Lower half of the mushroom-shaped head of a disinfection robot. It encloses a fan and electronics under a tank of peroxide solution, lets room air in, and must keep any spill out of the mast below.

Heights are from the mast's flat top, 98 mm in radius; angles are from the front.
- Fixings into the mast: four M4 at 75 mm radius, every 90 degrees from 0; four M3 at (±55, ±37); an M12 cable gland at (77, -21).
- With the head down, a rubber lip of 101 mm radius reaches up to 10 mm below the datum, and a mat on the shoulder lies 15 mm below it.
- Lamps run down the mast at 0, 120 and 240 degrees.
- Fan deck: a disc of 172 mm radius, underside at 62.5 mm. Air, about 75 m³/h, must enter below it.
- Lid: 198 mm outside radius, meeting this part at 114 mm. Three 2.9 mm screws hold it, at 73 mm height and 30, 150 and 270 degrees.
- Stay within the column's 218 mm radius. 200 a year.

At nearly 400 mm across, 200 a year, this is a thermoforming: 4 mm ASA sheet drawn into one shell, then routed and drilled. Drawing stretches the sheet to about 1.6 times its area, which leaves a wall of 2.5 mm on average.

The floor lies on the mast and steps down 5 mm, just outside it, into a gutter. Spilled liquid drains there, so it can't stand deep round the studs, which are still to be set in sealant. Three 5 mm weep holes at 106 mm radius let it out beyond the rubber lip, at 60, 180 and 300 degrees, between the lamps. The gutter still stays 5 mm above the lip.

From the gutter the wall rises as a cone of about 45 degrees. It clears the fan deck by only 0.6 mm, but all round that opens about 600 mm², 15% of the area of the intake holes, and over a tenth of the air would slip back. A 3 mm strip of closed-cell foam on the deck's edge is still to close this gap, except for 20 mm above each weep hole, so that a spill on the deck can still run down to the gutter and isn't dammed up toward the fan. These three openings leave about 35 mm², under 1% of the intake area. Eight rows of 72 holes, 3 mm each, lie below that deck. They open 576 x 7.07 = 4,070 mm², so 75 m³/h enters at about 5 m/s.

Above the cone the wall is nearly upright and meets the lid with a 1.2 mm bevel, which hides small differences between the two formings.

The model, in CadQuery:

```python
"""Head bowl. The mast's flat top, from which the brief gives heights, is at z = 1178. The front is toward -y, and angles run from there toward +x."""

import math
import cadquery as cq

CLEAR = {3: 3.4, 4: 4.5, 5: 5.5, 6: 6.6}
BAYS = (60, 180, 300)
HEAD_WALL, HEAD_Z, HEAD_SEAM, HEAD_R, NECK_R, BOWL_TOP = 2.5, 1178, 1292, 198, 110, 1262
HEAD_DRAFT, SEAM_BEVEL = 0.02, 1.2
FLOOR_R, GUTTER_R, GUTTER_Z = 100, 103, 1173  # the bowl's floor stands above a gutter that overhangs the mast
BOWL = ((0, HEAD_Z), (FLOOR_R, HEAD_Z), (GUTTER_R, GUTTER_Z), (NECK_R, GUTTER_Z), (HEAD_R - (HEAD_SEAM - BOWL_TOP) * HEAD_DRAFT, BOWL_TOP), (HEAD_R + 12 * HEAD_DRAFT, HEAD_SEAM + 12)), (2, 5.5, 8, 35)
INTAKE_Z, INTAKE_STEP, INTAKE_ROWS, INTAKE_COLUMNS, INTAKE_D = 1194, 5.5, 8, 72, 3
WEEP_R, WEEP_D, WEEPS = 106, 5, BAYS  # they drain the gutter outside the rubber lip, between the lamps
LID_SCREWS, LID_SCREW_Z = (30, 150, 270), 1251
GLAND_AT = (77, -21)
GLAND_HOLE = 12.5
TRAY_POST_R = 75
BOARD_EDGE = 5
MIST_BOARD = (120, 84)


def polar(bearing, r):
    return r * math.sin(math.radians(bearing)), -r * math.cos(math.radians(bearing))


def circle_of(pcd, count, start=0):
    return [polar(start + 360 * k / count, pcd / 2) for k in range(count)]


def tan(degrees):
    return math.tan(math.radians(degrees))


BOWL_SLOPE = math.degrees(math.atan((BOWL_TOP - GUTTER_Z) / (HEAD_R - (HEAD_SEAM - BOWL_TOP) * HEAD_DRAFT - NECK_R)))


def bowl_r(z):
    return NECK_R + (z - GUTTER_Z) / tan(BOWL_SLOPE)


INTAKE_RADII = [bowl_r(INTAKE_Z + row * INTAKE_STEP) for row in range(INTAKE_ROWS)]
LID_SCREW = cq.Location((0, -bowl_r(LID_SCREW_Z), LID_SCREW_Z)) * cq.Location((0, 0, 0), (1, 0, 0), 180 - BOWL_SLOPE)
LID_FIXINGS = [cq.Location((0, 0, 0), (0, 0, 1), a) * LID_SCREW for a in LID_SCREWS]
TRAY_POSTS = circle_of(2 * TRAY_POST_R, 4)


def inset(points, radii, by):
    """A line of corners and radii, moved to its left by a wall."""
    corners = [cq.Vector(*p) for p in points]
    ways = [(b - a).normalized() for a, b in zip(corners, corners[1:])]
    normals = [cq.Vector(-w.y, w.x) for w in ways]
    shifts = [normals[0], *((m + n) * (1 / (1 + m.dot(n))) for m, n in zip(normals, normals[1:])), normals[-1]]
    turns = [math.copysign(1, a.cross(b).z) for a, b in zip(ways, ways[1:])]
    return [c + s * by for c, s in zip(corners, shifts)], [r - t * by for r, t in zip(radii, turns)]


def skin(shape, by=0):
    """A round cover, or the room a wall further in."""
    corners, radii = inset(*shape, by)
    section = cq.Workplane("YZ").moveTo(corners[0].x, corners[0].y)
    for a, b, c, r in zip(corners, corners[1:], corners[2:], radii):
        back, ahead = (a - b).normalized(), (c - b).normalized()
        reach = r / math.tan(back.getAngle(ahead) / 2)
        start, end = b + back * reach, b + ahead * reach
        section = section.lineTo(start.x, start.y).tangentArcPoint((end.x, end.y), relative=False)
    return (
        section.lineTo(corners[-1].x, corners[-1].y)
        .lineTo(0, corners[-1].y)
        .close()
        .revolve(360, (0, 0, 0), (0, 1, 0))
    )


def make_head_bowl():
    above_seam = cq.Workplane("XY", origin=(0, 0, HEAD_SEAM)).circle(HEAD_R + 10).extrude(20)
    bowl = skin(BOWL).cut(skin(BOWL, HEAD_WALL)).cut(above_seam)
    bowl = bowl.faces(">Z").edges(cq.selectors.RadiusNthSelector(-1)).chamfer(SEAM_BEVEL)

    floor = cq.Workplane("XY", origin=(0, 0, HEAD_Z + HEAD_WALL))
    bowl = bowl.cut(floor.pushPoints(TRAY_POSTS).circle(CLEAR[4] / 2).extrude(-HEAD_WALL))
    bowl = bowl.cut(
        floor.rarray(MIST_BOARD[0] - 2 * BOARD_EDGE, MIST_BOARD[1] - 2 * BOARD_EDGE, 2, 2)
        .circle(CLEAR[3] / 2)
        .extrude(-HEAD_WALL)
    )
    bowl = bowl.cut(floor.pushPoints([GLAND_AT]).circle(GLAND_HOLE / 2).extrude(-HEAD_WALL))

    for place in LID_FIXINGS:
        bowl = bowl.cut(cq.Workplane(cq.Plane(place)).workplane(offset=-4).circle(CLEAR[3] / 2).extrude(5))

    intakes = [p for r in INTAKE_RADII for p in circle_of(2 * r, INTAKE_COLUMNS)]
    bowl = bowl.cut(
        cq.Workplane("XY", origin=(0, 0, HEAD_Z))
        .pushPoints(intakes)
        .circle(INTAKE_D / 2)
        .extrude(BOWL_TOP - HEAD_Z)
    )
    return bowl.cut(floor.pushPoints([polar(a, WEEP_R) for a in WEEPS]).circle(WEEP_D / 2).extrude(-10))


result = make_head_bowl()
```
